Top skin of a floor-standing cabinet in an airport hall, 100 a year; it comes off for access to the electrics. Datum: the middle of the top, with y toward the exit.

It lies on two lengthwise tubes, 30 mm wide, centred 493.5 mm each way, and on a cross tube under the middle. The front and rear panels have their tops 1.5 mm above these tubes and end 177.8 mm from the middle. The side skins' outer faces are 1020 mm apart and end 23 mm below the top.

A camera of about 1 kg stands on a 40 mm column at x 0, y 65. The column has an M5 thread on its axis and an M4 thread 13 mm further toward the exit. Both are screwed from below through a 120 x 90 mm spreader plate. The camera's 5 mm cable enters at x -36, y 90. Staff turn the camera by hand.

The electrics underneath run on 230 V. The skin's earth wire goes on an M5 stud with a 25 mm base, welded to the underside at x 162, y 100.

To finish flush with the panels in front and behind, the sheet has to be 1.5 mm thick. DC01 folds and powder coats well, and matches the rest of a painted cabinet.

The blank is folded down 22 mm along both sides, 1020 mm over the folds. That stiffens the short edges and leaves a 1 mm seam above the side skins. The 1020 mm edges in front and behind stay flat, and between the lengthwise tubes only the cross tube holds the sheet up. It is 353.6 mm long, with a 1 mm seam at each end.

Six 5.5 mm holes over the lengthwise tubes take tapping screws from above, so they are reached from outside.

For the camera there are a 5.5 mm and a 4.5 mm hole, 13 mm apart. Two screws keep the column from turning when the camera is swung, and the spreader plate shares a knock over the thin sheet. A 10 mm hole takes the cable's grommet.

The earth stud needs no hole. It is welded on before the sheet is coated, and its thread and contact face are masked, as paint under the wire's lug would insulate it.

The part in CadQuery (millimetres):

```python
"""Roof. The origin is on the floor: the middle of the top is at z 1600."""

import math
import cadquery as cq

HEIGHT = 1600
SKIN = 1.5
CLEAR = {3: 3.4, 4: 4.5, 5: 5.5, 6: 6.6, 8: 9, 10: 11}  # ISO 273 clearance holes
GROMMET_HOLE = 10
CAB_X = 510
CAB_Y = 365
LEDGE_Z = 1150
LEAN = 20
COS, TAN = (f(math.radians(LEAN)) for f in (math.cos, math.tan))
TOP_Y = CAB_Y - (HEIGHT - LEDGE_Z) * TAN
RETURN, GAP = 22, 1  # return flange of the skins, and the seam beside it
ROOF_Y = TOP_Y - RETURN / COS - GAP
TUBE = 30
FRAME_OUT = CAB_X - SKIN
FRAME_X = FRAME_OUT - TUBE / 2
ROOF_SCREW_Y = (-155, 0, 155)
CAMERA_Y = 65
CAMERA_CABLE = (-36, 90)
CLAMP_R = 13


def block(width, height, radius):
    """A block as long as the roof, standing on low, with its two long top edges rounded."""
    return (
        cq.Workplane("XY", origin=(0, 0, low))
        .box(width, 2 * ROOF_Y, height, centered=(True, True, False))
        .edges("|Y and >Z")
        .fillet(radius)
    )


low = HEIGHT - RETURN
roof = block(2 * CAB_X, RETURN, 2 * SKIN).cut(block(2 * (CAB_X - SKIN), RETURN - SKIN, SKIN))

result = (
    roof.faces(">Z")
    .workplane(origin=(0, 0, HEIGHT))
    .pushPoints([(x, y) for x in (-FRAME_X, FRAME_X) for y in ROOF_SCREW_Y] + [(0, CAMERA_Y)])
    .hole(CLEAR[5])
    .pushPoints([(0, CAMERA_Y + CLAMP_R)])
    .hole(CLEAR[4])
    .pushPoints([CAMERA_CABLE])
    .hole(GROMMET_HOLE)
)
```
